This is the ground contact under the single leg of a wheeled concrete mixer, which works on soil, gravel and slabs. The leg is an upright steel channel, 56 mm wide and 39 mm deep, that stands on it; take its outer face as datum, with the wheels on the far, inboard side. With a full drum 1,030 N comes down the leg. When the user pulls the mixer along, the foot may scrape over rough ground in the outboard direction. Production is 4,000 a year.

Soft ground decides the area. A sole of 80 × 156 mm spreads 1,030 N to about 0.08 MPa. It reaches 23 mm outboard of the leg's face and 57 mm inboard, so the whole end of the channel stands on it.

The sole's longest overhang is 50 mm, on either side of the leg. At 0.08 MPa that bends the plate to about 67 MPa at 3.04 mm thick, well inside S235, which also welds readily to the leg.

The outboard edge is turned up by 50° with a 13 mm lip, so the foot rides over stones instead of digging in. The inboard corners are rounded to 8 mm and the lip's to 6 mm. There are two 9 mm holes, one each side of the leg. The plate is laser cut with one bend, then tumbled to take off sharp edges.

CAD program (FreeCAD, mm):

```python
"""Foot. Its outer edge is turned up as a skid.

x runs outboard from the sole's inboard edge, and z up from its underside; the leg's outer face is at x = 56.66.
"""

import math

import FreeCAD as App
import Part
from FreeCAD import Vector

HEAVY_T = 3.04
BEND_R = 3
M8_HOLE = 9
FOOT_W = 80
FOOT_L = 156
FOOT_LIP = 13
FOOT_ANGLE = 50
FOOT_HOLE = (51, 44)


def bend_point(r, angle):
    """Gives the point of the side profile at radius r of the bend, at an angle from its start."""
    a = math.radians(angle)
    return Vector(FOOT_W + r * math.sin(a), -FOOT_L / 2, BEND_R + HEAVY_T - r * math.cos(a))


def corner_edges(face):
    """Gives the edges of an end face that run through the thickness of the sheet."""
    return [e for e in face.Edges if e.BoundBox.YLength < 1]


# side profile of the sole, the bend and the lip
a = math.radians(FOOT_ANGLE)
lip = Vector(FOOT_LIP * math.cos(a), 0, FOOT_LIP * math.sin(a))

p1 = Vector(0, -FOOT_L / 2, 0)
p2 = Vector(FOOT_W, -FOOT_L / 2, 0)
p3 = bend_point(BEND_R + HEAVY_T, FOOT_ANGLE)
p4 = p3 + lip
p6 = bend_point(BEND_R, FOOT_ANGLE)
p5 = p6 + lip
p7 = Vector(FOOT_W, -FOOT_L / 2, HEAVY_T)
p8 = Vector(0, -FOOT_L / 2, HEAVY_T)

profile = Part.Wire([
    Part.LineSegment(p1, p2).toShape(),
    Part.Arc(p2, bend_point(BEND_R + HEAVY_T, FOOT_ANGLE / 2), p3).toShape(),
    Part.LineSegment(p3, p4).toShape(),
    Part.LineSegment(p4, p5).toShape(),
    Part.LineSegment(p5, p6).toShape(),
    Part.Arc(p6, bend_point(BEND_R, FOOT_ANGLE / 2), p7).toShape(),
    Part.LineSegment(p7, p8).toShape(),
    Part.LineSegment(p8, p1).toShape(),
])
foot = Part.Face(profile).extrude(Vector(0, FOOT_L, 0))

# rounded corners of the sole and of the lip
sole_end = min(foot.Faces, key=lambda f: f.CenterOfMass.x)
foot = foot.makeFillet(8, corner_edges(sole_end))
lip_end = max(foot.Faces, key=lambda f: f.CenterOfMass.x)
foot = foot.makeFillet(6, corner_edges(lip_end))

holes = [
    Part.makeCylinder(M8_HOLE / 2, HEAVY_T, Vector(FOOT_HOLE[0], way * FOOT_HOLE[1], 0))
    for way in (1, -1)
]

result = foot.cut(holes)
Part.show(result)
```
